Seal the connector plate on the back of a robot's base against hosing, IP65.

The plate is 4 mm steel, 118 × 128 mm with 14 mm corners. It is screwed to a milled aluminium face round an opening of 98 × 108 mm with 4 mm corners. With the plate's centre as datum, eight M4 button-head screws pass at (±51.4, ±56.4), (±54, 0) and (0, ±59). They have no shoulders, so whatever lies between the faces also sets the gap. The plate carries a heavy cable plug and mustn't rock. It comes off only for repairs, and some gear grease may reach the joint from inside. We build 800 robots a year with one such joint each.

The joint is a flat frame between two stiff faces, so a gasket cut from sheet on a steel-rule die is the cheapest seal. The material is NBR, which stands grease.

Solid rubber suits this plate. Its 4 mm of steel stays flat between screws about 56 mm apart, and rubber holds it more firmly than foam when the plug is pulled. The sheet is 1.5 mm thick and soft, 40 Shore A. The screws draw it down to 1.2 mm, a squeeze of 20 %.

The outside follows the plate, and the window follows the opening, which leaves a band 10 mm wide. The eight 4.5 mm holes lie within that band, so there is rubber on both sides of every screw. They also locate the gasket during assembly.

The model, in FreeCAD:

```python
"""Connector gasket."""

import math
import FreeCAD as App
import Part
from FreeCAD import Vector

GASKET_T = 1.5
CLEAR = {3: 3.4, 4: 4.5, 5: 5.5, 10: 11}
REAR_PLATE = (118, 128, 14)
REAR_RIM = 10


def four(x, y):
    return [(x, y), (-x, y), (-x, -y), (x, -y)]


def oblong(w, h, r, t):
    block = Part.makeBox(w, h, t, Vector(-w / 2, -h / 2, 0))
    uprights = [e for e in block.Edges if abs(e.CenterOfMass.z - t / 2) < 1e-6]
    return block.makeFillet(r, uprights)


def inset(size, by):
    w, h, r = size
    return (w - 2 * by, h - 2 * by, r - by)


def sheet(size, t, windows=(), holes=()):
    """A flat blank on z = 0 with windows (sizes) and holes (diameter, points)."""
    openings = [Part.makeCylinder(d / 2, t, Vector(x, y, 0)) for d, points in holes for x, y in points]
    openings += [oblong(*window, t) for window in windows]
    return oblong(*size, t).cut(openings)


def hatch_screws(size, rim, between=False):
    """Screws in the four corners, and on large plates between them too."""
    w, h, r = size
    off = r - (r - rim / 2) / math.sqrt(2)
    middles = [((w - rim) / 2, 0), (0, (h - rim) / 2), ((rim - w) / 2, 0), (0, (rim - h) / 2)] if between else []
    return [*four(w / 2 - off, h / 2 - off), *middles]


screws = hatch_screws(REAR_PLATE, REAR_RIM, between=True)
seal = sheet(REAR_PLATE, GASKET_T, [inset(REAR_PLATE, REAR_RIM)], [(CLEAR[4], screws)])

result = seal
Part.show(result)
```
